This part sits on a servo motor's shaft in a robot's elbow and drives the first gear stage of a joint.

Lengths in mm, from the shaft's shoulder toward its end:

- Shaft: 18.98 diameter, 28 long, with a key 6 wide that stands 2.5 proud.
- Driven wheel: 90 teeth, module 1.5, 20°, teeth from 11 to 27, axis 87 away.
- A reducer's case begins at 30 and must not be touched.
- Free radius round the shaft: 25.
- Torque: 11 N m rated, 22 N m peak, both ways; up to 4,523 rpm.
- The motor's bearings must not take any press force during fitting.
- It runs in oil.
- Two joints use it: 2,400 a year.

An axis distance of 87 mm leaves 26 teeth for the pinion, 42 mm over the tips. They are 18 mm wide and overlap the wheel by 1 mm at each end. The part ends level with the shaft, 2 mm short of the reducer's case.

The peak puts 22 / 0.0195 = 1,130 N on the teeth and about 720 MPa on the flanks before load factors. That is all that tempered 42CrMo4 bears, so the teeth are nitrided, which lifts the limit to about 1,000 MPa.

Since nothing may be pressed on, the ground 19 mm bore slides over the shaft with 0.02 mm of play. The key carries the torque. An M5 set screw, in a hub 10 mm long and 32 across, takes up the play. It stands a quarter turn from the keyway, where the wall is a full 6.5 mm.

Turning and broaching come first; the teeth are then hobbed on the ground bore.

The part in CadQuery (millimetres):

```python
"""Pinion."""

import math
import cadquery as cq

LEAD_IN = 0.5
KEY_WIDTH, KEY_DEPTH = 6, 2.8  # DIN 6885: width, keyway above the bore
BACKLASH = 0.07
MODULE, TEETH = 1.5, 26
BORE, HUB, LENGTH, FACE = 19, 32, 28, 18
SET_SCREW = 5


def gear_outline(module, teeth, z):
    """Involute teeth, 20 degrees, the first centred on x."""
    pressure = math.radians(20)
    pitch = module * teeth / 2
    base, root, tip = pitch * math.cos(pressure), pitch - 1.25 * module, pitch + module

    def flank(radius, tooth, side):
        roll = math.acos(min(base / radius, 1))
        half = (math.pi * module / 2 - BACKLASH) / (2 * pitch) + math.tan(pressure) - pressure - math.tan(roll) + roll
        angle = 2 * math.pi * tooth / teeth + side * half
        return radius * math.cos(angle), radius * math.sin(angle)

    outline = cq.Workplane("XY", origin=(0, 0, z)).moveTo(*flank(root, 0, -1))
    for k in range(teeth):
        if k:
            outline = outline.lineTo(*flank(root, k, -1))
        outline = (
            outline.lineTo(*flank(base, k, -1))
            .threePointArc(flank(pitch, k, -1), flank(tip, k, -1))
            .lineTo(*flank(tip, k, 1))
            .threePointArc(flank(pitch, k, 1), flank(base, k, 1))
            .lineTo(*flank(root, k, 1))
        )
    return outline.close()


shoulder = LENGTH - FACE
teeth = gear_outline(MODULE, TEETH, shoulder).extrude(FACE)
bore = cq.Workplane("XY").circle(BORE / 2).extrude(LENGTH)

# hub and bore, with lead-ins at the end faces
gear = (
    cq.Workplane("XY")
    .circle(HUB / 2)
    .extrude(shoulder)
    .union(teeth)
    .cut(bore)
    .faces("<Z or >Z")
    .edges(cq.selectors.BoxSelector((-1, -1, -1), (1, 1, LENGTH + 1)))
    .chamfer(LEAD_IN)
)

# set screw, through the hub wall into the bore
set_screw = cq.Workplane("XZ", origin=(0, 0, shoulder / 2)).circle(SET_SCREW / 2).extrude(-(HUB / 2 + 1))

# DIN 6885 keyway
keyway = cq.Workplane("XY").box(BORE / 2 + KEY_DEPTH, KEY_WIDTH, LENGTH, centered=(False, True, False))

result = gear.cut(set_screw).cut(keyway)
```
